- Upper half of a clamp that holds three leads where they enter a free, flexing loop.
- Leads side by side: 5, 3 and 5 mm thick, 4.5 mm between centres. They cross the clamp at 20° from square to its long side. Their centres lie in the parting face.
- Lower half: a block 32 x 9 mm with matching half grooves.
- Two M3 screws, 25 mm apart on the long centreline, press the halves together.
- The leads are laid in with their plugs already on.
- The loop bends through 180° at every full tilt of a scanner. The leads must neither slip nor chafe at the edge.
- 100 a year.

Three slanted grooves with flared mouths all lie open in the parting face, so one milling set-up would reach them, but a small ball cutter would have to trace each flare in many fine passes. Printed in PA12 powder they come out in one step, and nylon is tough enough to lie against a moving lead. But it leaves the powder with a grainy surface that would chafe the jackets, so the caps must be vapour-smoothed before they are fitted.

The cap follows the lower half's 32 x 9 mm outline and is 5.5 mm thick, which leaves about 3 mm over the larger grooves. It is open at the parting face, so no plug has to pass through it.

Each groove is cut 0.3 mm smaller than its lead, and the screws squeeze the jackets enough to stop slipping. Between neighbouring grooves a 0.8 mm rib keeps the leads apart over most of the clamp's width.

Toward the loop each groove opens into a bell mouth, so the lead bends over a flare and not over an edge. Two 3.4 mm holes take the M3 screws, outside the slanted grooves.

CAD program (CadQuery, mm):

```python
"""Lead cap."""

import math
import cadquery as cq

CLEARANCE = {3: 3.4, 4: 4.5, 5: 5.5, 6: 6.6}
LEAD_D = 5
TILT_LEAD_D = 3
LEAD_CLAMP, LEAD_CLAMP_T, LEAD_SCREW_X, LEAD_GRIP = (32, 9), 5.5, 12.5, 0.3  # outline, thickness, screws from the middle, squeeze on the diameter
CLAMPED_LEADS = {"data": (-4.5, LEAD_D), "tilt": (0, TILT_LEAD_D), "power": (4.5, LEAD_D)}  # place across the clamp, and size
LEAD_SKEW = 20


def lead_way(x, d):
    """A lead's way through its clamp, with its bell mouth toward the free loop."""
    r = (d - LEAD_GRIP) / 2
    mouth = -1.5 - x * math.tan(math.radians(LEAD_SKEW))
    return (
        cq.Workplane("XY")
        .polyline([
            (x, LEAD_CLAMP[1]),
            (x + r, LEAD_CLAMP[1]),
            (x + r, mouth),
            (x + d / 2 + 1.2, mouth - 6),  # a bell mouth toward the loop
            (x, mouth - 6),
        ])
        .close()
        .revolve(360, (x, 0), (x, 1))
        .rotate((0, 0, 0), (0, 0, 1), LEAD_SKEW)
    )


def make_lead_cap():
    """The leads lie in the face at z = 0, and go in from the side with their plugs on."""
    cap = (
        cq.Workplane("XY")
        .box(*LEAD_CLAMP, LEAD_CLAMP_T, centered=(True, True, False))
        .edges("|Z")
        .fillet(2)
        .faces(">Z")
        .workplane(origin=(0, 0, 0))
        .pushPoints([(-LEAD_SCREW_X, 0), (LEAD_SCREW_X, 0)])
        .hole(CLEARANCE[3])
    )
    for x, d in CLAMPED_LEADS.values():
        cap = cap.cut(lead_way(x, d))
    return cap


result = make_lead_cap()
```
